Side plate of a robot's neck, carrying one end of the head's tilt shaft. Datum: the tilt axis and the plate's inner face; x outward, y to the back, z up, mm.

- Bearing 8 × 16 × 5, floating on a wave washer 0.9 high, both put in from the inner face.
- Two crossbars meet the inner face at z −22 and +14: M3 screws at y 16 and 36, 3 mm dowels at 21.5 and 30.5. They set a gear's centre distance.
- Frame below at z −95: M4 from below at y 19 and 34.
- Covers: inner faces at y −2 (M3 at z −29) and y 42 (M3 at −67 and −5); within 22 of the axis in front and above, but the roof's rear corner slopes from (35, 21.6) down to (42, 14.9).
- Cable tie at (18, −44), on the outside. Its cable, 5 thick, comes out from between the neck's two side plates in front of this one's foot, at about (4, −75).
- A 4 mm pin on the shaft, 12.5 behind the axis at rest, stands 4 into the plate. It swings ±25° and must stop at ±27°, with up to 320 N.

2,000 a year.

Everything precise lies on or opens to the inner face, so the plate is milled from that side in one setting: bearing seat, dowel holes and stop slot keep their places to each other. Only the threads in its edges need a jig.

The plate is 8 mm of 6061. The seat is 5.9 mm deep for bearing and washer, which leaves a 2.1 mm floor with a 13 mm hole for the shaft.

The stop is a curved slot, 5 mm wide and 5.5 mm deep. Its end centres lie at ±24.7 degrees. The pin has 0.5 mm of play there, which is the missing 2.3 degrees. A 2 mm wall remains between slot and bearing. At 320 N the pin presses with 320 / (4 × 4) = 20 MPa, which aluminium bears easily.

Dowel holes are 2.97 mm, so the pins stay in this plate. Round the axis its outline keeps 1.4 to 3 mm inside the covers.

The part in build123d (millimetres):

```python
"""Right cheek. The tilt axis runs along x at y = -7, z = 885; the plate's inner face lies at x = 13, its outer face at x = 21."""

import math
from build123d import *

TILT_Y, TILT_Z, TILT_RANGE = -7, 885, 25
NECK_FRONT = -11
NECK_BACK = 37
NECK_WALL = 2
NECK_FRONT_SCREWS = (856,)
NECK_REAR_SCREWS = (818, 880)
ARCH_TOP = 790
WORM_Y = TILT_Y + 26
TILT_BEARING = (8, 10.6, 16, 5)
WAVE = (12.8, 15.6, 0.2, 0.9)  # wave washer behind the right bearing, which floats: bore, outside, thickness, height when set (1.9 free)
TILT_SEATS = {-1: TILT_BEARING[3], 1: TILT_BEARING[3] + WAVE[3]}  # depth in the left and the right cheek
CHEEK_X, CHEEK_T, CHEEK_R = 13, 8, 19
CHEEK_FEET, CHEEK_TIE = (12, 27), (11, 841)
CHEEK_TIE_HOLES = [(CHEEK_TIE[0] + s * 3.5, CHEEK_TIE[1]) for s in (-1, 1)]
CROSSBAR, CROSSBAR_HOLES = (2 * CHEEK_X, 27, 6), 20
MOTOR_Z = TILT_Z - 25
WORM_TOP = TILT_Z + 11
DOWEL_PITCH = 9
DOWEL_HOLES = (2.97, 3.02)
CHEEK_SCREWS, CHEEK_DOWELS = ([(WORM_Y + s * pitch / 2, z + CROSSBAR[2] / 2) for s in (-1, 1) for z in (MOTOR_Z, WORM_TOP)] for pitch in (CROSSBAR_HOLES, DOWEL_PITCH))
FOOT_THREAD, EDGE_THREAD = 10, 7
STOP_R = 12.5
STOP_PIN = (4, 10)
STOP_SLOT, STOP_ANGLE = (5, 5.5), TILT_RANGE + 2  # it runs in the right cheek: width, depth; hard stops, 2 degrees past the working range
STOP_ARC = STOP_ANGLE - math.degrees((STOP_SLOT[0] - STOP_PIN[0]) / 2 / STOP_R)
UP = (Align.CENTER, Align.CENTER, Align.MIN)


def turned(profile):
    """A solid about Z from (radius, height) corners."""
    with BuildPart() as solid:
        with BuildSketch(Plane.XZ):
            Polygon(*profile, align=None)
        revolve(axis=Axis.Z)
    return solid.part


def facing_front(x, y, z):
    """A place whose z points to the front and whose y points up."""
    return Location((x, y, z), (90, 0, 0))


def facing_back(x, y, z):
    return Location((x, y, z), (90, 180, 0))


def facing_down(x, y, z):
    return Location((x, y, z), (180, 0, 0))


def facing_side(side, x, y, z):
    """A place at side * x whose z points to that side and whose y points up."""
    return Location((side * x, y, z), (90, side * 90, 0))


def tapped(d, pitch, depth):
    """A blind tapped hole below z = 0, drilled three pitches deeper than its thread."""
    core, floor = (d - pitch) / 2, -depth - 3 * pitch
    return turned([(0, 0), (d / 2, 0), (d / 2, -depth), (core, -depth), (core, floor), (0, floor - 0.6 * core)])


def cheek(side):
    """One side of the neck post, with an H7 seat for a 688 bearing."""
    front, back, mid = NECK_FRONT + NECK_WALL, NECK_BACK - NECK_WALL, side * (CHEEK_X + CHEEK_T / 2)
    with BuildPart() as plate:
        with BuildSketch(Plane.YZ.offset(side * CHEEK_X)) as outline:
            Polygon((6, ARCH_TOP), (back, ARCH_TOP), (back, TILT_Z + 13), (back - 6, TILT_Z + CHEEK_R), (TILT_Y - 8, TILT_Z + CHEEK_R), (TILT_Y - CHEEK_R, TILT_Z + 8),
                    (TILT_Y - CHEEK_R, TILT_Z - 8), (TILT_Y - 11, TILT_Z - 16), (front, TILT_Z - 18), (front, 836), (6, 826), align=None)
            fillet([v for v in outline.vertices() if v.Y > ARCH_TOP], 5)
            for d, places in {DOWEL_HOLES[0]: CHEEK_DOWELS, 3.4: CHEEK_SCREWS + CHEEK_TIE_HOLES, TILT_BEARING[2] - 3: [(TILT_Y, TILT_Z)]}.items():
                with Locations(*places):
                    Circle(d / 2, mode=Mode.SUBTRACT)
        extrude(amount=CHEEK_T, dir=(side, 0, 0))
        with Locations(facing_side(side, CHEEK_X, TILT_Y, TILT_Z)):
            Cylinder(TILT_BEARING[2] / 2, TILT_SEATS[side], align=UP, mode=Mode.SUBTRACT)
            Cone(TILT_BEARING[2] / 2 + 0.3, TILT_BEARING[2] / 2, 0.3, align=UP, mode=Mode.SUBTRACT)
        with Locations(*[facing_down(mid, y, ARCH_TOP) for y in CHEEK_FEET]):
            add(tapped(4, 0.7, FOOT_THREAD), mode=Mode.SUBTRACT)
        with Locations(*[facing_front(mid, front, z) for z in NECK_FRONT_SCREWS], *[facing_back(mid, back, z) for z in NECK_REAR_SCREWS]):
            add(tapped(3, 0.5, EDGE_THREAD), mode=Mode.SUBTRACT)
    return plate.part


with BuildPart() as plate:
    add(cheek(1))
    with BuildSketch(Plane.YZ.offset(CHEEK_X)):
        with BuildLine(mode=Mode.PRIVATE):
            swing = CenterArc((TILT_Y, TILT_Z), STOP_R, -STOP_ARC, 2 * STOP_ARC)
        SlotArc(swing.edge(), STOP_SLOT[0])
    extrude(amount=STOP_SLOT[1], dir=(1, 0, 0), mode=Mode.SUBTRACT)

result = plate.part
```
